Four of these pins carry the arms and legs of a toy figure: 80,000 a year.

The pin enters from inside the torso. Measured outward from the torso plate's inner face, it meets:

- the torso plate, 0 to 3 mm, with a 2.95 mm hole in which the pin must stay fixed
- the limb, 3 mm thick, with a 3.25 mm hole; it swings up to 80° at 39 strokes a minute and needs about 0.4 mm of end play
- a plastic collar, 2.8 mm long, with a 2.35 mm bore and a 0.3 mm lead-in, which keeps the limb on

Inside the torso there is a recess 5.2 mm wide and 1.2 deep for whatever stands inward. Outward there is free room.

A child presses pin and collar home by hand and must not be able to clamp the limb tight. Expect 10 N along or across the pin. It is visible, and used indoors.

Nothing in a child's thumb measures 0.4 mm, so the pin has to. Its 3 mm shank ends 6.4 mm from the head: two sheets and the play. There a short cone steps it down to 2.4 mm. The collar's lead-in seats on that cone and goes no further, so the limb stays free.

At 80,000 a year, a headed and stepped pin is best cold-formed from wire. C10C forms easily, and 10 N at the middle of the limb gives only 10 × 1.7 / 2.65 = 6 MPa. Nickel plating suits a pin that shows.

The head is 4.6 mm across and 0.9 high with a 0.3 mm rounded edge, and leaves 0.3 mm in the recess all round. The pin is knurled under its head and where the collar sits, so that it holds in wood and plastic. Below the head it is 9.5 mm long, with a 0.3 mm chamfer at its end. The seated collar ends at 6.4 + 2.8 = 9.2 mm, so only the chamfer stands proud of it. A pin of 13.5 mm would leave 4.3 mm of bare steel beyond the collar, where it can poke a child and meets the thumb before the collar is home.

The model, in OpenSCAD:

```openscad
// Pivot pin.

$fn = 96;

T = 3;  // bought at 2.9 to 3.1
END_PLAY = 0.4;  // under a collar that is pushed home against its pin's step
WIRE_D = 2.4;  // the pin's thin end
WIRE_CHAMFER = 0.3;
PIN_D = 3;  // a pin's shank, which steps down to its end where the collar stops
PIN_L = 9.5;  // below the head; only the chamfer stands proud of the seated collar
PIN_HEAD_D = 4.6;
PIN_HEAD_H = 0.9;
PIN_HEAD_R = 0.3;
BORE_LEAD = 0.3;
COLLAR_ON_PIVOT = 2 * T + END_PLAY;

// The head's outline, from the axis round its filleted edge to its flat top.
function head_profile() = concat(
    [[0, -PIN_HEAD_H]],
    [for (a = [-90:5:0])
        [PIN_HEAD_D / 2 - PIN_HEAD_R + PIN_HEAD_R * cos(a),
         -PIN_HEAD_H + PIN_HEAD_R + PIN_HEAD_R * sin(a)]],
    [[PIN_HEAD_D / 2, 0]]
);

// The shank that a limb runs on, the cone that the collar's lead-in seats on, and the end that it grips.
function stepped_shank(step, length) = [
    [PIN_D / 2, 0],
    [PIN_D / 2, step],
    [WIRE_D / 2, step + BORE_LEAD],
    [WIRE_D / 2, length - WIRE_CHAMFER],
    [WIRE_D / 2 - WIRE_CHAMFER, length],
    [0, length]
];

module pin(step, length) {
    rotate_extrude()
        polygon(concat(head_profile(), stepped_shank(step, length)));
}

pin(step = COLLAR_ON_PIVOT, length = PIN_L);
```
